The near cheek of the robot's elbow needs a cover that keeps fingers off a moving stop and gives the joint a smooth outside.

The cheek is flat and oval, 199 x 167 mm. Its long axis rises 32° toward the front, and its centre lies 2 mm ahead of the elbow axis. Three M3 threads go through the 8 mm cheek, 72 mm from the elbow axis, at 14°, 115° and 208° from forward toward up.

Under the cover, a hub 88 mm across stands 9 mm proud with its screws. The stop, 24 mm across, runs on a 58 mm radius, from 10° to 130° below forward. It stands 4.5 mm proud, and its screw head 9.5 mm. No load but a hand. It comes off for service, indoors. Thirty a year, and no money for a mould.

With 30 a year and no mould, this is a print: ABS, built standing on its rim, then filled, sanded and painted.

The rim follows the cheek's oval, so the two surfaces run into each other. From there the skin rises steeply and rounds over to a crown 26 mm out. With a 3 mm wall that leaves 23 mm inside at the middle, well over the 9.5 mm of the stop's screw.

Each of the three screws sits in a sunk boss, 10.8 mm across, which reaches down to the cheek. The head bears on 5 mm of plastic there, so tightening presses the boss on metal and doesn't pull the crown in. At the ends of its run the stop is still 11 mm from the nearest boss. An M3 x 12 then has 7 mm in the cheek's thread. The 6.5 mm wells let a key in straight from outside, and the cover lifts off without touching the joint.

The part in CadQuery (millimetres):

```python
"""Near elbow cover.

The elbow axis is y, and y = 0 lies midway between the cheeks; x points forward, z up.
The rim lies on the near cheek at y = -74, and the crown faces -y.
"""

import math
import cadquery as cq

DRAFT = 1.2
EGG_A, EGG_B, EGG_TILT, EGG_X = 101, 85, 32, 2  # the oval of the elbow fork: half axes at y = 0, tilt, centre ahead of the elbow axis
EGG_DEPTH = 26  # depth of its covers
SLOPE = math.tan(math.radians(DRAFT))
CLEAR = 3.4
SINK = 6  # counterbores for cap screws
SKIN = 3  # wall of the covers


def polar(r, angle):
    """A point of the side view, at an angle from +x toward +z."""
    return r * math.cos(math.radians(angle)), r * math.sin(math.radians(angle))


CHEEK_OUT = 74  # the cheek's outer face, from y = 0
COVER_FOOT = 5  # under the head of a cover screw
EGG_DRAFT = CHEEK_OUT * SLOPE
EGG_SCREWS = [polar(72, a) for a in (115, 208, 14)]


def oval(y, inset=0):
    """The elbow fork's outline at y."""
    return cq.Wire.makeEllipse(
        EGG_A - inset,
        EGG_B - inset,
        cq.Vector(EGG_X, y, 0),
        cq.Vector(0, -1, 0),
        cq.Vector(1, 0, 0),
        rotation_angle=EGG_TILT,
    )


def egg_skin(wall=0):
    """The crowned cover of the elbow fork, from its rim on the cheek outward."""
    reach, rise = EGG_B - 12 - wall, EGG_DEPTH - wall
    fine = [(reach * (1 - math.cos(t) ** 0.62), rise * math.sin(t) ** 0.62) for t in (k * math.pi / 4000 for k in range(2000))]
    run = [0]
    for a, b in zip(fine, fine[1:]):
        run.append(run[-1] + math.dist(a, b))
    rows = [fine[sum(r <= run[-1] * k / 16 for r in run) - 1] for k in range(17)]
    wires = [oval(-CHEEK_OUT - high + bool(wall) * (high == 0), EGG_DRAFT + inset + wall) for inset, high in rows]
    return cq.Workplane(obj=cq.Solid.makeLoft(wires))


def posts(d, height, start=0):
    """A cylinder at each screw, outward from start above the cheek."""
    return (
        cq.Workplane("XZ", origin=(0, -CHEEK_OUT - start, 0))
        .pushPoints(EGG_SCREWS)
        .circle(d / 2)
        .extrude(height)
    )


def make_near_elbow_cover():
    """A cover: the wall between skin and room, with a sunk boss for each screw."""
    room = egg_skin(SKIN).cut(posts(SINK + 2 * 2.4, 60))
    return (
        egg_skin()
        .cut(room)
        .cut(posts(SINK + 0.5, 60, COVER_FOOT))
        .cut(posts(CLEAR + 0.2, COVER_FOOT))
    )


result = make_near_elbow_cover()
```
